In each foam wing of a drone a control servo lies flat in a bay that is open below, and foam can't hold its screws; this part does, and it also carries the bay's cover, which is 1 mm thick and has four 2.6 mm screw holes on a 39 x 55 mm grid about the bay's centre. With the datum at the bay's centre on the cover's inner face (x forward, y outward, z up), the bay is 46.2 x 62.2 mm with its roof at z 12; the servo's case is 30 x 30 x 10 mm, spans y -13 to 17 and has two lugs, 37 mm apart fore and aft at y 5, with their upper faces at z 6.95, while its leads enter from inboard at x -12, z 5. At stall the servo twists with 0.55 N m about y and pushes 31 N fore or aft, and 600 are needed a year, for both wings.

Stall torque loads the lugs with 0.55 / 0.037 = 15 N each, one up and one down. The part spreads this over the bay's roof and walls, where it is bonded.

It is a rim of 46 x 62 mm with 1.5 mm walls, open in the middle so that the servo can nearly fill the bay's height. Two pads come down to z 6.95 and meet the lugs. They are 5 mm deep, which is what a 6.5 mm tapping screw uses after a 1.5 mm lug.

Four posts of 6.4 mm run the full 12 mm down to the cover, on a 39 x 55 mm grid. The rim itself starts only at z 7.45, so the leads pass under it.

Pads, posts and a thin rim at three levels suit powder-printed PA12. The pads are symmetrical fore and aft, so the same piece, turned half round, fits the other wing.

CAD program (FreeCAD, mm):

```python
"""Servo frame."""

import FreeCAD as App
import Part
from FreeCAD import Vector

UNDERSIDE = 30
SKIN = 0.5
SKIN_TOP = UNDERSIDE + SKIN
HINGE_Z = 39.7
HORN = 21
SERVO_X = -70
SERVO_OFFSET = 8
SERVO_LUGS = 37
ARM = 18
SERVO_Z = HINGE_Z - HORN + ARM
SERVO_BAY = (46, 62)
SERVO_BAY_AT = (SERVO_X + SERVO_OFFSET, 347)
SERVO_BAY_TOP = 42.5
COVER_SCREWS = (39, 55)
SERVO_LUG_Y = 352
SERVO_LUG = 1.5
PILOT = 1.8  # for the 2.2 tapping screws
SIDES = (1, -1)  # both ways along x and y


def grid(size, centre=(0, 0)):
    return [(centre[0] + i * size[0] / 2, centre[1] + j * size[1] / 2) for i in SIDES for j in SIDES]


def rounded_box(length, width, radius, bottom, top, centre=(0, 0)):
    corner = Vector(centre[0] - length / 2, centre[1] - width / 2, bottom)
    box = Part.makeBox(length, width, top - bottom, corner)
    upright = [e for e in box.Edges if e.BoundBox.ZLength > (top - bottom) / 2]
    return box.makeFillet(radius, upright)


length, width = SERVO_BAY
seat = SERVO_Z + SERVO_LUG / 2 - SKIN_TOP
high, lugs = SERVO_BAY_TOP - SKIN_TOP, SERVO_LUG_Y - SERVO_BAY_AT[1]

frame = rounded_box(length, width, 3.5, seat + 0.5, high)
frame = frame.cut(rounded_box(length - 3, width - 3, 2, seat + 0.5, high))

pads = [rounded_box(6.6, 8, 1, seat, high, (i * (SERVO_LUGS + 1) / 2, lugs)) for i in SIDES]
posts = [Part.makeCylinder(3.2, high, Vector(x, y, 0)) for x, y in grid(COVER_SCREWS)]
frame = frame.multiFuse(pads + posts).removeSplitter()

screws = grid(COVER_SCREWS) + [(SERVO_LUGS / 2, lugs), (-SERVO_LUGS / 2, lugs)]
frame = frame.cut([Part.makeCylinder(PILOT / 2, high, Vector(x, y, 0)) for x, y in screws])

result = frame.removeSplitter()
Part.show(result)
```
